Inside a battery module, a circuit board is carried on the end plates of two cell rows. Sizes count from the middle of the fixing line on the plates' outer face: x across, y up, z outwards.

- Fixing: four M5 threads at x = ±55 and ±96, y = 0, for button-head screws with heads 2.75 mm high.
- Steel bands 19 mm wide and 0.6 thick cross the plates at y = ±30 and must not be touched.
- Board: 216 x 84 mm, on six press-in M3 standoffs, 10 mm long, in 4.2 mm holes at x = 0 and ±102, y = ±36.
- Two power leads, 7.6 mm thick, run upwards at x = ±109, z = 44. Each needs a place for a cable tie near y = 15.
- 30,000 a year.

The bands are the awkward neighbour: a flat plate on the fixing face would lie on them. I emboss four pads 1.5 mm deep round the M5 holes, so the sheet stands 0.9 mm clear of the bands. The screw heads sink into the same recesses and leave about 7 mm below the board.

- The sheet is 5052-H32 aluminium, 1.52 mm thick, which takes both embossing and folding. A progressive die pierces, embosses and blanks it; the wings are folded afterwards on the brake.
- The plate is 220 x 84 mm, with six 4.2 mm holes for the standoffs.
- A wing 24 mm wide stands up at each end, 47 mm high. Their inner faces are 226 mm apart, so the board passes between them.
- Each wing has an 8 x 3 mm slot. The tie goes through it and round the 9.5 mm of sheet left at the tip, right beside the lead.

The part in FreeCAD (millimetres):

```python
"""Board bracket. Four embossed pads stand it off the steel bands; the power leads are tied to its two wings.

Here z = 0 is the back of the sheet, 1.5 mm out from the plates' face; x and y are the brief's.
"""

import FreeCAD as App
import Part
from FreeCAD import Vector

CLEAR = {3: 3.2, 4: 4.5, 5: 5.5, 6: 6.6}
ROW_Y = 75.5
WEB_YS = (-50.5, -20.5, 20.5, 50.5)
MONITOR_HOLES = [(x, y) for y in (-36, 36) for x in (-102, 0, 102)]
BRACKET_SIZE, BRACKET_T, PAD_D, PAD_H, STANDOFF_D = (220, 84), 1.52, 13, 1.5, 4.2
WING_W, WING_L, WING_Y, WING_SLOT, WING_SLOT_Z = 24, 47, 15, (8, 3), 36
PAD_YS = [side * ROW_Y + y for side in (-1, 1) for y in WEB_YS[1:3]]
EPS = 1e-5


def flat(size, radius, thickness, holes, d):
    """A flat rectangle with round corners and holes."""
    length, width = size
    piece = Part.makeBox(length, width, thickness, Vector(-length / 2, -width / 2, 0))
    corners = [e for e in piece.Edges if abs(e.BoundBox.ZLength - thickness) < EPS]
    piece = piece.makeFillet(radius, corners)
    return piece.cut([Part.makeCylinder(d / 2, thickness + 2, Vector(x, y, -1)) for x, y in holes])


def slot(size, y, z, length):
    """A slot along Y, centred on (y, z), that runs the given length to each side along X."""
    r = size[1] / 2
    a = size[0] / 2 - r
    x = -length
    wire = Part.Wire([
        Part.LineSegment(Vector(x, y - a, z - r), Vector(x, y + a, z - r)).toShape(),
        Part.Arc(Vector(x, y + a, z - r), Vector(x, y + a + r, z), Vector(x, y + a, z + r)).toShape(),
        Part.LineSegment(Vector(x, y + a, z + r), Vector(x, y - a, z + r)).toShape(),
        Part.Arc(Vector(x, y - a, z + r), Vector(x, y - a - r, z), Vector(x, y - a, z - r)).toShape(),
    ])
    return Part.Face(wire).extrude(Vector(2 * length, 0, 0))


WING_X = BRACKET_SIZE[0] / 2 + 2.5 * BRACKET_T

# The strip that is bent up into the two wings
outer, inner = WING_X + BRACKET_T / 2, WING_X - BRACKET_T / 2
profile = [(-outer, WING_L), (-outer, 0), (outer, 0), (outer, WING_L),
           (inner, WING_L), (inner, BRACKET_T), (-inner, BRACKET_T), (-inner, WING_L)]
points = [Vector(x, WING_Y - WING_W / 2, z) for x, z in profile]
bracket = Part.Face(Part.makePolygon(points + points[:1])).extrude(Vector(0, WING_W, 0))
for z, radius in ((0, 2 * BRACKET_T), (BRACKET_T, BRACKET_T)):
    bends = [e for e in bracket.Edges
             if abs(e.Length - WING_W) < EPS and abs(e.CenterOfMass.z - z) < EPS]
    bracket = bracket.makeFillet(radius, bends)
tips = [e for e in bracket.Edges
        if abs(e.Length - BRACKET_T) < EPS and abs(e.CenterOfMass.z - WING_L) < EPS]
bracket = bracket.makeFillet(3, tips)
bracket = bracket.cut(slot(WING_SLOT, WING_Y, WING_SLOT_Z, BRACKET_SIZE[0]))

bracket = bracket.fuse(flat(BRACKET_SIZE, 3, BRACKET_T, MONITOR_HOLES, STANDOFF_D)).removeSplitter()

# Embossed pads
pads = [Part.makeCone(PAD_D / 2, PAD_D / 2 + PAD_H, PAD_H, Vector(y, 0, -PAD_H)) for y in PAD_YS]
bracket = bracket.multiFuse(pads).removeSplitter()
bracket = bracket.cut([pad.translated(Vector(0, 0, BRACKET_T)) for pad in pads])
bracket = bracket.cut([Part.makeCylinder(CLEAR[5] / 2, PAD_H + BRACKET_T + 2, Vector(y, 0, -PAD_H - 1))
                       for y in PAD_YS])

result = bracket.removeSplitter()
Part.show(result)
```
